- One sheet of a servo motor's stator stack; 126 make 63 mm. 504,000 a year.
- Inside it turns a rotor 35 mm across with ten poles, at 3,000 rpm, so the field alternates at 250 Hz.
- It carries twelve coils, each of 38 turns of 0.75 mm wire on 0.2 mm liners. The turns must be laid in neat layers, closer together than a needle working inside a closed ring allows.
- An aluminium housing with a 62 mm bore is shrunk on at 180 °C. A groove in it, 4.3 mm wide and reaching radius 32.8, is there to lock the stack against 7.2 N m if it runs hot.
- Plastic caps sit on both ends of the stack, each with a 1 mm peg at radius 29.1 in the middle of its coil.

Layered coils need open access, yet the finished ring must be round and stiff. I cut the yoke behind each slot and leave a 0.5 mm hinge at the rim beside a 0.6 mm hole. The sheet is punched as a closed ring, so one of the twelve hinges is cut through along the whole stack before winding. The stack then opens flat, and the sheared faces meet again when it is rolled shut.

Half a million sheets a year call for a progressive die. Sheet of 0.5 mm M400-50A limits eddy losses at 250 Hz.

The twelve teeth are 4.2 mm wide. Each half of the yoke carries half a tooth's flux and needs 2.1 mm; it has 2.5 behind the slot, though only 1.9 where the hinge's hole interrupts it. The slot mouth is 2.4 mm and the bore 36, which leaves 0.5 mm to the rotor. The outside is 62.12 mm, 0.12 over the housing's bore. A lug 4 mm wide stands about 1.4 mm out behind one tooth and enters the groove. Holes of 1.1 mm take the pegs.

The part in CadQuery (millimetres):

```python
"""Lamination. Twelve teeth, one of them along x. The yoke is sheared behind each slot up to a thin hinge."""

import math
import cadquery as cq

STATOR_D, STATOR_BORE, SHRINK_FIT = 62, 36, 0.12  # the housing is shrunk on at 180 C
STATOR_KEY_W = 4
STATOR_KEY_H = 1.5
STATOR_KEY_R = 0.5
SHEET_T = 0.5
SLOTS, TOOTH_W = 12, 4.2
TOOTH_PITCH = 360 / SLOTS
SLOT_MOUTH_W, SHOE_R, YOKE_R, SLOT_CORNER = 2.4, 19, 27.6, 0.3  # the shoes lie square to the slot, the yoke square to the tooth
HINGE_WEB, HINGE_HOLE, SLIT_W = 0.5, 0.6, 0.01
HINGE_R = (STATOR_D + SHRINK_FIT - HINGE_HOLE) / 2 - HINGE_WEB
PEG_R = 29.1
PEG_HOLE = 1.1


def tan(degrees):
    return math.tan(math.radians(degrees))


def polar(r, degrees):
    return r * math.cos(math.radians(degrees)), r * math.sin(math.radians(degrees))


def turned(x, y, degrees):
    return polar(math.hypot(x, y), math.degrees(math.atan2(y, x)) + degrees)


def slot_half_width(r):
    return r * tan(TOOTH_PITCH / 2) - TOOTH_W / 2 / math.cos(math.radians(TOOTH_PITCH / 2))


SLOT_APEX_R = YOKE_R / math.cos(math.radians(TOOTH_PITCH / 2))
SLOT_SIDE = [(STATOR_BORE / 2 - 1, SLOT_MOUTH_W / 2), (SHOE_R, SLOT_MOUTH_W / 2), (SHOE_R, slot_half_width(SHOE_R)), turned(YOKE_R, -TOOTH_W / 2, TOOTH_PITCH / 2)]
SLOT_OUTLINE = [*[(r, -half) for r, half in SLOT_SIDE], (SLOT_APEX_R, 0), *SLOT_SIDE[::-1]]

slot = (
    cq.Workplane("XY")
    .polyline(SLOT_OUTLINE)
    .close()
    .extrude(SHEET_T)
    .edges("|Z")
    .edges(">>X[-2]")
    .fillet(SLOT_CORNER)
    .union(cq.Workplane("XY").box(HINGE_R, SLIT_W, SHEET_T, centered=(False, True, False)))  # the sheared faces touch
    .union(cq.Workplane("XY").moveTo(HINGE_R, 0).circle(HINGE_HOLE / 2).extrude(SHEET_T))
)

# The stack's lug, behind the top tooth.
SHEET_R = (STATOR_D + SHRINK_FIT) / 2
KEY_TOP = STATOR_D / 2 + STATOR_KEY_H
KEY_FOOT = math.sqrt(SHEET_R**2 - (STATOR_KEY_W / 2) ** 2)

lamination = (
    cq.Workplane("XY")
    .moveTo(STATOR_KEY_W / 2, KEY_FOOT)
    .lineTo(STATOR_KEY_W / 2, KEY_TOP)
    .lineTo(-STATOR_KEY_W / 2, KEY_TOP)
    .lineTo(-STATOR_KEY_W / 2, KEY_FOOT)
    .threePointArc((0, -SHEET_R), (STATOR_KEY_W / 2, KEY_FOOT))
    .close()
    .extrude(SHEET_T)
    .edges("|Z")
    .edges(">Y")
    .fillet(STATOR_KEY_R)
    .edges("|Z")
    .edges("<Y")
    .fillet(SLOT_CORNER)
    .moveTo(0, 0)
    .circle(STATOR_BORE / 2)
    .cutBlind(SHEET_T)
    .polarArray(PEG_R, 0, 360, SLOTS)
    .circle(PEG_HOLE / 2)
    .cutBlind(SHEET_T)
)
for i in range(SLOTS):
    lamination = lamination.cut(slot.rotate((0, 0, 0), (0, 0, 1), (i + 0.5) * TOOTH_PITCH))

result = lamination
```
